A hand-set needle valve meters gas into a vacuum manifold. Its steel pin carries a shallow tapered flat, and gas may pass only along that flat. The part wanted is the replaceable sleeve round the pin. Heights are from the floor of the valve's chamber.

- Chamber: 7 mm across, with a 2.5 mm outlet in the middle of its floor.
- Bonnet above: end face at 1.55 mm, 4.8 mm outside, with a 3.5 mm bore that also guides the needle. A 1.5 mm gas inlet crosses this bore, centred at 3.8 mm.
- Pin: 2.02 mm in diameter, with its end chamfered to 1.42 mm over 0.3 mm. It travels 4 mm, leaves the sleeve when fully open, and must find its way back. When shut, a cone above the pin lands on the sleeve's top edge at 2.8 mm.
- A 3.5 × 1 mm O-ring on the chamber floor stops gas from going round the sleeve. It should be squeezed to 0.75 mm and also hold the sleeve up.
- Dry gases, vacuum to 1.33 bar absolute, bake-out at 70 °C.
- 1,800 a year are needed.

Gas must not creep round the pin, so the bore is reamed to 2.00 mm, 0.02 tight on the pin. That stretches it by 1%, which a plastic can follow and a steel sleeve would answer by seizing. PCTFE is chosen because it creeps less than PTFE and suits vacuum. At 1,800 a year, such a small round part is turned from rod.

A 3.45 mm spigot enters the bonnet's bore. The bore that guides the needle therefore also centres the jet, and the pin finds its way back in. The spigot ends 0.25 mm below the gas inlet, so it does not cover it.

The 6 mm rim is held between the bonnet's end and the O-ring, which pushes it upwards. Below the rim, a 3.65 mm nose keeps the O-ring in place and stops 0.05 mm above the floor. If the pin drags the jet down, the nose lands there, and the O-ring is crushed by only 0.05 mm more.

The model, in CadQuery:

```python
"""Jet. Z points up from the face that the bonnet stands on; the chamber's floor is at z = -11."""

import cadquery as cq

GLAND = 0.75
CHAMBER = 11
PISTON_D = 3.45
JET_D, JET_NOSE, JET_RIM_D, JET_RIM_H, JET_TOP, JET_FLOAT = 2, 3.65, 6, 0.8, -8.2, 0.05
BONNET_END = GLAND + JET_RIM_H - CHAMBER
JET_LINE = [(JET_NOSE, JET_FLOAT - CHAMBER), (JET_NOSE, GLAND - CHAMBER), (JET_RIM_D, GLAND - CHAMBER), (JET_RIM_D, BONNET_END),
            (PISTON_D, BONNET_END), (PISTON_D, JET_TOP)]


def section(line):
    """The half section between an outline and the z axis."""
    points = [(0, line[0][1]), *[(d / 2, z) for d, z in line], (0, line[-1][1])]
    return cq.Workplane("XZ").polyline(points).close()


jet = (
    section(JET_LINE)
    .revolve(360, (0, 0), (0, 1))
    .cut(cq.Workplane("XY", origin=(0, 0, -CHAMBER)).circle(JET_D / 2).extrude(JET_TOP + CHAMBER))
)

result = jet
```
